- Job: hinges one folding arm to a drone's hub and stops it at both ends. 1,600 a year, outdoors, dry.
- Datum: the point on the lower deck's upper face directly under the hinge axis; x outward, z up.
- Decks: faces at z = 0 and z = 42. Both take M3 screws at x = -14, y = ±14. The lower deck is 2 mm thick and has a straight edge at x = -8 that can aim the bracket.
- Latch: an M5 screw enters from above at x = -14, y = 0.
- Arm root: a lug 21.6 mm wide with a 4.5 mm knuckle radius turns on a 4 mm pin at z = 5. Spread, its flat back stands upright at x = -8.
- Folded, the arm points 69 degrees below level. Its flat underside, 3 mm from the pin's axis on the tube's side, then lands on a 16 x 20 x 8 mm rubber block, centred 20 mm along the arm from the pin.
- Motor wires pass through an 18 mm opening in the arm root, centred near z = 21.
- Load: 9.6 N m lifting the arm.

Wires, hinge and stop all share the arm's centre line, so the bracket becomes a portal milled from 6061-T6. It is 34 mm wide, with an opening 22 mm wide and 32 mm high. The opening is larger than the arm's wire way, so the wires touch only the arm's own rim.

The front face at x = -8 is the upper stop. Lifting presses the arm root against it with 9.6 N m / 37 mm = 260 N near the top. Two 6 mm ears hold the pin in 4 mm reamed holes and share the same force, about 5 MPa of bearing pressure.

Below the deck an apron, 6.5 mm thick, bears on the deck's straight edge and so aims the arm. It slopes with the folded arm and has a pocket 1 mm deep that locates the rubber block. Threads for both decks and the latch are cut straight into the body.

The model, in CadQuery:

```python
"""Arm bracket. A portal for the motor wires, whose face is the arm's upper stop and whose ears carry the fold pin.
Its apron bears on the bottom plate's edge, which aims the arm, and carries the buffer that the folded arm rests on."""

import math
import cadquery as cq

M3 = 3
M5 = 5
THREAD_DEPTH = 7.5
RISE = 6
FOLD = 75
PIVOT_DROP = 20
PIVOT_D = 4
HUB_GAP = 42
EAR_R, BRACKET_W, PORTAL_W, PORTAL_H, PORTAL_CORNER = 5, 34, 22, 32, 4.5
BRACKET_BACK, BRACKET_FACE, BRACKET_SCREW_Y = -20, -8, 14
BRACKET_MID = (BRACKET_BACK + BRACKET_FACE) / 2
APRON_H, APRON_T, APRON_TIP, APRON_SILL = 25, 6.5, 24, 4
BUFFER, BUFFER_X, BUFFER_SUNK, BUFFER_PLAY = (16, 20, 8), 20, 1, 0.2  # BUFFER_X: along the folded arm from the fold pin
SLEEVE_D = 34
FOLDED = FOLD - RISE  # degrees below level
BUFFER_SEAT = PIVOT_DROP - SLEEVE_D / 2 - BUFFER[2]  # square to the folded arm, from the fold pin
APRON_FACE = BUFFER_SEAT + BUFFER_SUNK
PAD_CORNER = 3
ABOVE = (True, True, False)
SIDES = (1, -1)


def apron_point(depth, x=None, z=None):
    """Where a line along the folded arm, at that depth from the fold pin, passes an x or a z of the bracket."""
    sin, cos = math.sin(math.radians(FOLDED)), math.cos(math.radians(FOLDED))
    return (x, EAR_R + (depth - x * sin) / cos) if z is None else ((depth - (z - EAR_R) * cos) / sin, z)


def bracket_outline():
    half = [(APRON_TIP / 2, -APRON_H), (BRACKET_W / 2, -APRON_SILL), (BRACKET_W / 2, HUB_GAP)]
    return half + [(-y, z) for y, z in half[::-1]]


BUFFER_AT = (
    cq.Location((0, 0, EAR_R))
    * cq.Location((0, 0, 0), (0, 1, 0), FOLDED)
    * cq.Location((BUFFER_X, 0, BUFFER_SEAT))
)

back = APRON_FACE - APRON_T
apron = [(BRACKET_FACE, 0), apron_point(back, x=BRACKET_FACE), apron_point(back, z=-APRON_H), apron_point(APRON_FACE, z=-APRON_H), apron_point(APRON_FACE, x=0), (0, 0)]

outline = cq.Workplane("YZ").polyline(bracket_outline()).close().extrude(-BRACKET_BACK, both=True)
portal = (
    cq.Workplane("XY", origin=(0, 0, -APRON_SILL))
    .box(-2 * BRACKET_BACK, PORTAL_W, PORTAL_H + APRON_SILL, centered=ABOVE)
    .edges("|X")
    .fillet(PORTAL_CORNER)
)
pad = (
    cq.Workplane(cq.Plane(BUFFER_AT))
    .placeSketch(cq.Sketch().rect(BUFFER[0] + BUFFER_PLAY, BUFFER[1] + BUFFER_PLAY).vertices().fillet(PAD_CORNER))
    .extrude(2 * BUFFER_SUNK)
)
screws = (
    cq.Workplane("XY")
    .pushPoints([(BRACKET_MID, s * BRACKET_SCREW_Y, z) for s in SIDES for z in (0, HUB_GAP - THREAD_DEPTH)])
    .cylinder(THREAD_DEPTH, M3 / 2, centered=ABOVE)
)

bracket = (
    cq.Workplane("XZ")
    .moveTo(BRACKET_BACK, 0)
    .rect(BRACKET_FACE - BRACKET_BACK, HUB_GAP, centered=False)
    .extrude(BRACKET_W / 2, both=True)
    .moveTo(BRACKET_BACK, 0)
    .rect(-BRACKET_BACK, 2 * EAR_R, centered=False)
    .extrude(BRACKET_W / 2, both=True)
    .polyline(apron)
    .close()
    .extrude(BRACKET_W / 2, both=True)
    .moveTo(0, EAR_R)
    .circle(EAR_R)
    .extrude(BRACKET_W / 2, both=True)
    .moveTo(0, EAR_R)
    .circle(PIVOT_D / 2)
    .cutThruAll()
    .intersect(outline)
    .cut(portal)
    .cut(pad)
    .cut(screws)
    .faces(">Z")
    .workplane(origin=(BRACKET_MID, 0, HUB_GAP))
    .hole(M5)
)

result = bracket
```
